Under the chassis plate of a delivery robot hangs a 7 kg battery, changed from the rear while the robot stands on the floor. Design what holds it. Datum: the plate's underside at the battery's middle; x runs to the rear.

- Battery: 340 long, 140 wide, 85 mm high, its edges rounded to 4 mm. A foam pad on the plate, squeezed to 4 mm, presses on its top.
- The plate has M5 nuts at x ±112, y ±86.
- A separate strap, 40 mm high, closes the rear and presses the battery forward through a foam pad of its own, squeezed to 4 mm. It needs two M4 threads at y ±86, 52 mm down, in upright faces at x = 174.
- Motor leads rise through the plate at x = -82, y ±87.
- Stay within y ±99, and within ±86 near the pivot nuts at x = -125, 72 mm down. Go no lower than 99 mm.
- Loads: 3 g in any direction.
- 300 a year.

A tunnel open to the rear lets the battery slide in, and one sheet of 2 mm DC01 can form all of it: floor, two walls, two feet, front lip and strap tabs. Laser and press brake need no special tool.

The walls stand 142 mm apart, 1 mm clear of the battery on each side. The inside depth is 89 mm, for 85 mm of battery and 4 mm of squeezed foam. With the sheet, the tray reaches 91 mm down.

At the front a lip 25 mm high and 120 mm wide stops the battery. At the rear the walls run on into two tabs, bent outward, with clinched M4 nuts for the strap. The feet reach y ±95 and take the four M5 screws. They and the top 12 mm of the walls are notched over 32 mm where the motor leads rise. Two 120 x 90 mm windows in the floor save 0.33 kg.

The model, in build123d:

```python
"""Battery tray. A tunnel under the chassis, drawn feet down. The battery slides in from the rear, up to the lip; two tabs take the strap."""

import math
from build123d import *

UP = (Align.CENTER, Align.CENTER, Align.MIN)
CLEAR = {3: 3.4, 4: 4.5, 5: 5.5, 6: 6.6, 8: 9, 12: 13}  # ISO 273 clearance holes
CLINCH_HOLE = {4: 5.4, 5: 6.4}
BRACKET_T = 2  # the sheet's thickness
MOTOR_GROMMET = (-97, 87)
CASTER_H = 124
BATTERY = (340, 140, 85)
BATTERY_X = -15
BATTERY_PLAY = 1
TRAY_W, TRAY_LIP, TRAY_LIP_W, TRAY_SCREW, TRAY_NOTCH = 190, 25, 120, (112, 86), (32, 12)
TRAY_WINDOW, TRAY_WINDOW_X = (120, 90, 15), 75
STRAP_H = 40
STRAP_Z = 72
PAD_SQUEEZED = 4
CHASSIS_Z = CASTER_H
TRAY_DEEP = BATTERY[2] + PAD_SQUEEZED
TRAY_END = BATTERY[0] / 2 + PAD_SQUEEZED


def pair(x, y):
    return [(x, -y), (x, y)]


def four(x, y):
    return pair(-x, y) + pair(x, y)


def tan(degrees):
    return math.tan(math.radians(degrees))


STRAP_SCREWS = [(y, STRAP_Z) for _, y in pair(*TRAY_SCREW)]


def band(points, radii, thickness):
    """The section of a bent sheet: points are the corners of one face, the sheet lies to their left; radii are inner ones."""
    points = [Vector(p) for p in points]
    ways = [(b - a).normalized() for a, b in zip(points, points[1:])]
    lefts = [Vector(0, 0, 1).cross(way) for way in ways]
    mitres = [lefts[0], *((a + b) / (1 + a.dot(b)) for a, b in zip(lefts, lefts[1:])), lefts[-1]]
    others = [p + m * thickness for p, m in zip(points, mitres)]
    with BuildSketch() as section:
        with BuildLine():
            for corners, side in ((points, 1), (others, -1)):
                start = corners[0]
                for corner, radius, before, after in zip(corners[1:], radii, ways, ways[1:]):
                    outside = side * before.cross(after).Z > 0
                    reach = (radius + thickness * outside) * tan(before.get_angle(after) / 2)
                    Line(start, corner - before * reach)
                    start = corner + after * reach
                    TangentArc(corner - before * reach, start, tangent=before)
                Line(start, corners[-1])
            Line(points[0], others[0])
            Line(points[-1], others[-1])
        make_face()
    return section.sketch


def circles(*groups):
    """Round holes, given as (diameter, places)."""
    with BuildSketch() as holes:
        for diameter, places in groups:
            with Locations(places):
                Circle(diameter / 2)
    return holes.sketch


def pierce(part, *groups, plane=Plane.XY, reach=2000):
    """The part with holes along the plane's normal, to both sides."""
    with BuildPart() as pierced:
        add(part)
        extrude(plane * circles(*groups), amount=reach, both=True, mode=Mode.SUBTRACT)
    return pierced.part


def hat(inner, rise, reach, thickness):
    """A hat section that stands on y = 0: half the inner width, the inner height and half the width over its feet."""
    half = [(inner, rise), (inner, 0), (reach, 0)]
    return band([(-x, y) for x, y in half[::-1]] + half, [thickness] * 4, thickness)


end, wall, strap_z = BATTERY[0] / 2, BATTERY[1] / 2 + BATTERY_PLAY, CHASSIS_Z - STRAP_Z
with BuildPart() as tray:
    extrude(Plane.YZ.offset(BRACKET_T - end) * hat(wall, TRAY_DEEP, TRAY_W / 2, BRACKET_T), amount=2 * end - BRACKET_T, dir=(1, 0, 0))
    lip = band([(-end, TRAY_DEEP - TRAY_LIP), (-end, TRAY_DEEP), (0, TRAY_DEEP)], [BRACKET_T], BRACKET_T)
    extrude(Plane.XZ * lip, amount=TRAY_LIP_W / 2, both=True)
    tab = band([(0, wall), (TRAY_END, wall), (TRAY_END, TRAY_W / 2)], [BRACKET_T], BRACKET_T)
    extrude(Plane.XY.offset(strap_z) * (tab + mirror(tab, Plane.XZ, mode=Mode.PRIVATE)), amount=STRAP_H / 2, dir=(0, 0, 1), both=True)
    with Locations((MOTOR_GROMMET[0] - BATTERY_X, 0)):  # the motors' leads rise here
        Box(TRAY_NOTCH[0], TRAY_W, TRAY_NOTCH[1], align=UP, mode=Mode.SUBTRACT)
    with BuildSketch(Plane.XY.offset(TRAY_DEEP)):
        with Locations((-TRAY_WINDOW_X, 0), (TRAY_WINDOW_X, 0)):
            RectangleRounded(*TRAY_WINDOW)
    extrude(amount=BRACKET_T, mode=Mode.SUBTRACT)
    with Locations(Plane.YZ.offset(TRAY_END)), Locations([(y, strap_z) for y, _ in STRAP_SCREWS]):
        Hole(CLINCH_HOLE[4] / 2, BRACKET_T)

result = pierce(tray.part, (CLEAR[5], four(*TRAY_SCREW)))
```
